Design the side arm of a scissor lift's outer frame, two to a machine and 20 a year. It holds three welded-in pivot bosses, 70 mm in diameter and 50 mm long, in one line: one at each end, 1,000 mm apart, and one midway. The arm works from 23.6° to 44.4° above the level. The worst load comes at the lowest angle, where both ends are pulled down with 25.7 kN and the middle boss pushes up with 51.4 kN. At that angle the platform's underside is 70 mm above the upper end's pivot, and the lower edge of the well 90 mm below the lower one's. The arm must stay within the length of the bosses. An 80 mm square cross tube is welded against its inner side, 200 mm from the upper end. It works indoors behind bellows.

The load is three-point bending, with its peak at the middle boss: 25.7 kN × 458 mm = 11.8 kN m. The bending falls to nothing at the ends, so the plate should be deep in the middle and slim at the ends.

I use S355, 25 mm thick, with a radius of 75 mm at the middle and 55 mm at the ends, joined by straight lines. With the boss hole taken out, the middle sees 140 MPa. A parallel arm 110 mm deep would see about 315 there, too close to yield, which is 345 at this thickness. The 55 mm ends leave 20 mm of steel round each hole and clear the platform by 15 mm.

The three holes are 70.4 mm, so the bosses slip in for welding. The laser cuts outline and holes in one go, which also fixes the spacing of the pivots.

The model, in build123d:

```python
"""Outer arm."""

from math import acos, atan2, cos, hypot, radians, sin
from build123d import *

WELD_GAP = 0.4  # on the diameter of what is welded into a hole
ARM_L, ARM_T, ARM_END_R, ARM_MID_R = 1000, 25, 55, 75
ARM_BOSS_D = 70
Z = Vector(0, 0, 1)
CUT = Mode.SUBTRACT


def belt(*circles):
    """The outline of a band drawn anticlockwise round circles (x, y, r); r = 0 is a corner."""
    after = circles[1:] + circles[:1]
    normals = [atan2(b[1] - a[1], b[0] - a[0]) - acos((a[2] - b[2]) / hypot(b[0] - a[0], b[1] - a[1])) for a, b in zip(circles, after)]
    on = lambda c, angle: (c[0] + c[2] * cos(angle), c[1] + c[2] * sin(angle))
    with BuildSketch() as sketch:
        with BuildLine():
            for k, (a, b) in enumerate(zip(circles, after)):
                if a[2]:
                    wrap = (normals[k] - normals[k - 1]) % radians(360)
                    ThreePointArc(on(a, normals[k - 1]), on(a, normals[k] - wrap / 2), on(a, normals[k]))
                Line(on(a, normals[k]), on(b, normals[k]))
        make_face()
    return sketch.sketch


def holes(d, points, z0=-1, z1=100, mode=CUT):
    with Locations(*[(x, y, (z0 + z1) / 2) for x, y in points]):
        Cylinder(d / 2, abs(z1 - z0), mode=mode)


def plate(sketch, t, *drilled):
    """A flat piece with holes (diameter, points)."""
    with BuildPart() as piece:
        extrude(sketch, amount=t, dir=Z)
        for d, points in drilled:
            holes(d, points)
    return piece.part


ARM_ENDS, ARM_MIDDLE = [(0, 0), (ARM_L, 0)], [(ARM_L / 2, 0)]

shape = belt((0, 0, ARM_END_R), (ARM_L / 2, 0, ARM_MID_R), (ARM_L, 0, ARM_END_R), (ARM_L / 2, 0, ARM_MID_R))

result = plate(shape, ARM_T, (ARM_BOSS_D + WELD_GAP, ARM_ENDS + ARM_MIDDLE))
```
